Design the holder at the end of an electrode arm. Positions are forward of and below the wrist pivot.

- Wrist: the forearm's fork, 17.6 mm inside, brings a 3 mm pin. Play at most 0.03 mm, as the bars close to 9.4 mm.
- Lower bar: 17 mm wide, on a 3 mm pin fast in the holder, 2.5 mm forward and 12.5 below. The pin is knurled at one end, 2.2 mm long and 3.2 mm over the ridges.
- Three upright electrodes: one 53 mm forward, two at 37.5 mm and 11.5 mm to either side. Shafts are 12 mm, caps 16 mm; a 15.6 mm ring under each cap rests 16.5 mm below. A fill plug and strap, up to 7 mm wide, project under the cap and must pass when the electrode is lifted out.
- Temperature probe: 4 mm stem 26 mm forward; its collar rests 3.5 mm below.
- A rubber cross between them, 9.3 mm high, presses all four outward.

Hand load 8 N; ethanol wiping; 3,000 a year.

Each electrode must lift straight out with its fill plug attached, so a closed hole will not do. Every seat is a 16.3 mm pocket over a 12.4 mm hole, open to the outside. The ledge has a 10.4 mm slot for the plug. Above it the opening is 12.4 mm, too narrow for the 16 mm cap to slip out sideways.

The head is injection-moulded in glass-filled nylon and cored from below, which leaves walls of about 2 mm under a 2.2 mm roof. The same core forms the pocket for the rubber cross, with windows into the seats. The probe hole is 4.5 mm at the bottom and narrows slightly upward, and the roof carries the collar.

At the rear, a central knuckle enters the forearm's fork and two ears hold the lower bar. A hand at the front electrode gives 8 x 53 / 9.4 = 45 N at the lower pin, shared by both ears.

Only the wrist bore is reamed, to 3.03 mm. Over 9.4 mm that costs 0.2° of tilt. The ears' holes are 3 mm: the pin's knurled end bites into one, and the other carries its plain end.

The model, in CadQuery:

```python
"""Arm head.

The origin is on the front electrode's axis, level with the head's underside; x points forward and z up.
The wrist pivot, from which the brief measures, is at x = -53, z = 18.
"""

from math import radians, tan
import cadquery as cq

COVE = 1.2  # radius of the mouldings' inside corners
UNDER_OFFSET = (2.5, -12.5)
WRIST = (-53, 18)  # on the head
FLANGE, ARM_DRAFT, EAR = 2.2, 0.5, 4.2
SMALL_COVE = 0.7  # inside corners that a link swings past, or in a narrow room
LINK_HALF = 11
PIN_D = 3
REAMED = 0.03
HEAD_H, HEAD_DRAFT, LEDGE, NECK_X = 14.5, 0.7, 1.5, -45
HEAD_OUTLINE = [(7.5, 6), (3, 19.5), (-33, 19.5), (-37, 11), (NECK_X, 11)]
SEATS = [(0, 0, 0), (-15.5, 11.5, 90), (-15.5, -11.5, -90)]  # x, y and the way each opens
SEAT_D, SEAT_HOLE, SEAT_SLOT = 16.3, 12.4, 10.4  # electrode 12 hole
PROBE_X, PROBE_HOLE, MOUTH = -27, 4.5, 0.6
PAD_W = 4
PAD_NOSE = 2
PAD_BITE = 0.4
PAD_DRAFT = 3  # of the pad and its pocket, whose core shuts on the cavity in the seats' windows
CAP_D = 16
PROBE_D = 4


def lean(height, angle):
    return height * tan(radians(angle))


def tapered(wire, height, draft):
    """A solid from a level wire to a height above (or below) it, which narrows on the way by the draft."""
    end = wire.offset2D(-lean(abs(height), draft), "intersection")[0]
    return cq.Solid.makeLoft([wire, end.moved(cq.Location((0, 0, height)))], True)


def drafted(d, bottom, top, draft):
    """A round of diameter d at its bottom, which widens upward by the draft."""
    return (
        cq.Workplane("XZ")
        .polyline([(0, bottom), (d / 2, bottom), (d / 2 + lean(top - bottom, draft), top), (0, top)])
        .close()
        .revolve()
    )


def across(face, half):
    """A side view (x, z), drawn out to y = ±half."""
    return cq.Workplane("XZ").placeSketch(face).extrude(half, both=True)


def holes(*places):
    """Cross holes (x, z, d)."""
    face = cq.Sketch()
    for x, z, d in places:
        face = face.push([(x, z)]).circle(d / 2).reset()
    return across(face, 20)


def seat():
    """One open seat of the head: a pocket for the cap over a hole for the shaft, with its slot toward +x."""
    room = drafted(SEAT_D, LEDGE, HEAD_H + 1, HEAD_DRAFT).union(drafted(SEAT_HOLE, 0, HEAD_H, HEAD_DRAFT))
    for z, width in ((0, SEAT_SLOT), (LEDGE, SEAT_HOLE)):
        slot = cq.Workplane("XY", origin=(10, 0, z)).rect(20, width).val()
        room = room.union(tapered(slot, HEAD_H + 1, -HEAD_DRAFT))
    return room


def head_fork_room():
    """The room between the two flanges of the fork, which closes upward by the draft."""
    low, high = (LINK_HALF - FLANGE + lean(z, 1) for z in (60, -60))
    return (
        cq.Workplane("YZ")
        .polyline([(-low, -60), (low, -60), (high, 60), (-high, 60)])
        .close()
        .extrude(200, both=True)
    )


HEAD_CORNERS = [(x, -y) for x, y in HEAD_OUTLINE[::-1]] + HEAD_OUTLINE
SEAT_PLACES = [cq.Location((x, y, 0), (0, 0, 1), turn) for x, y, turn in SEATS]


def pad_outline(bite):
    """A cross whose four ends stand so far into the caps in the three seats and into the probe's stem."""
    (front, _, _), (middle, side, _), _ = SEATS
    tip = front - CAP_D / 2 + bite
    end = side - CAP_D / 2 + bite
    nose = PROBE_X + PROBE_D / 2 - bite
    half = [
        (tip, PAD_W / 2),
        (middle + PAD_W / 2, PAD_W / 2),
        (middle + PAD_W / 2, end),
        (middle - PAD_W / 2, end),
        (middle - PAD_W / 2, PAD_NOSE / 2),
        (nose, PAD_NOSE / 2),
    ]
    return half + [(x, -y) for x, y in half[::-1]]


def pad_cross(bite, bottom):
    """It widens downward from the head's ceiling."""
    outline = cq.Workplane("XY", origin=(0, 0, HEAD_H - FLANGE)).polyline(pad_outline(bite)).close().val()
    return tapered(outline, bottom + FLANGE - HEAD_H, -PAD_DRAFT)


def head_pockets():
    """The head is cored from below."""
    inside = cq.Workplane("XY").polyline(HEAD_CORNERS).close().offset2D(-2, "intersection").val()
    plan = (
        cq.Sketch()
        .face(inside)
        .push(SEAT_PLACES)
        .circle(SEAT_D / 2 + 2, mode="s")
        .reset()
        .vertices()
        .fillet(COVE)
        .reset()
    )
    cores = [tapered(face.outerWire(), HEAD_H - FLANGE, HEAD_DRAFT) for face in plan]
    boss = drafted(PROBE_HOLE + 3.6, 0, HEAD_H - FLANGE, HEAD_DRAFT).translate((PROBE_X, 0, 0))
    return (
        cq.Workplane(obj=cq.Compound.makeCompound(cores))
        .cut(boss)
        .edges(">Z")
        .fillet(SMALL_COVE)
        .union(pad_cross(PAD_BITE / 2, 0))
    )


play = REAMED

under = (WRIST[0] + UNDER_OFFSET[0], WRIST[1] + UNDER_OFFSET[1])
ear = (
    cq.Sketch()
    .polygon([(NECK_X + 1, 1.3), (NECK_X + 1, 13), (NECK_X - 3, 13), (under[0] - 2, under[1] + 3), (under[0], 1.3),
              (NECK_X + 1, 1.3)])
    .push([under])
    .circle(EAR)
    .reset()
    .clean()
)
knuckle = (
    cq.Sketch()
    .polygon([(NECK_X + 1, 0), (NECK_X + 1, HEAD_H), (NECK_X - 2, HEAD_H + 0.5), (WRIST[0] + 3, WRIST[1]), (WRIST[0], WRIST[1] - 3.4),
              (NECK_X - 0.6, HEAD_H - 3), (NECK_X - 0.4, 0), (NECK_X + 1, 0)])
    .push([WRIST])
    .circle(3.5)
    .reset()
    .clean()
)
outline = (
    cq.Sketch()
    .polygon(HEAD_CORNERS + HEAD_CORNERS[:1])
    .vertices(cq.selectors.BoxSelector((-35, -20, -1), (8, 20, 1)))
    .fillet(1.5)
    .reset()
)

head = cq.Workplane("XY").placeSketch(outline).extrude(HEAD_H, taper=HEAD_DRAFT).edges(">Z").chamfer(0.8)
for place in SEAT_PLACES:
    head = head.cut(seat().val().moved(place))
    head = head.cut(drafted(SEAT_D, HEAD_H - MOUTH - 0.2, HEAD_H, 45).val().moved(place))
head = (
    head.cut(head_pockets())
    .union(across(ear, LINK_HALF).cut(head_fork_room()))
    .union(across(knuckle, LINK_HALF).intersect(head_fork_room()))
)
# the roots of ears and knuckle
head = head.edges(
    cq.selectors.BoxSelector((NECK_X - 3, -LINK_HALF, 2), (NECK_X - 0.3, LINK_HALF, HEAD_H - 2))
).fillet(SMALL_COVE)
head = (
    head.cut(drafted(PROBE_HOLE, 0, HEAD_H, -ARM_DRAFT).translate((PROBE_X, 0, 0)))
    .cut(drafted(PROBE_D, HEAD_H - MOUTH - 0.1, HEAD_H, 45).translate((PROBE_X, 0, 0)))
    .cut(holes((*WRIST, PIN_D + play), (*under, PIN_D)))
)

result = head
```
